On a robot's wrist motor sits a toothed pulley that has a flange on its inner side only, so that the belt can be slipped on from outside. Something must then keep the belt from running off the open end, and hold the pulley on the shaft. The pulley's end face is 38.7 mm across with a 14 mm bore; the shaft ends 0.5 mm below it, with an M5 thread. The belt's back runs at 42.1 mm diameter, and a cover passes 8.5 mm beyond the end face. Speed is up to 3,200 rpm, and 1,200 are needed a year.

One disc does both jobs: it is the missing flange and the washer of the shaft's end screw.

At 45 mm it stands 1.45 mm above the belt's back all round, so the belt can't climb over it. Because the shaft ends 0.5 mm below the pulley, the screw presses the disc on the pulley and not on the shaft.

The disc is 1.9 mm thick. With the screw's 5 mm head it takes up 6.9 of the 8.5 mm under the cover. The 5.5 mm hole fits the M5 screw, which also centres the disc; a few tenths off centre do no harm to a flange.

It is a flat blank with one hole, so it is laser cut from S235 sheet. Tumbling matters here, since a burr on the rim would cut the belt's edge. Zinc plating keeps rust off.

The part in CadQuery (millimetres):

```python
"""Pulley rim."""

import cadquery as cq

CLEARANCE = {3: 3.4, 4: 4.5, 5: 5.5, 6: 6.6, 8: 9, 10: 11, 12: 13.5}
PULLEY_RIM = (45, 1.9)

result = (
    cq.Workplane("XY")
    .circle(PULLEY_RIM[0] / 2)
    .circle(CLEARANCE[5] / 2)
    .extrude(PULLEY_RIM[1])
)
```
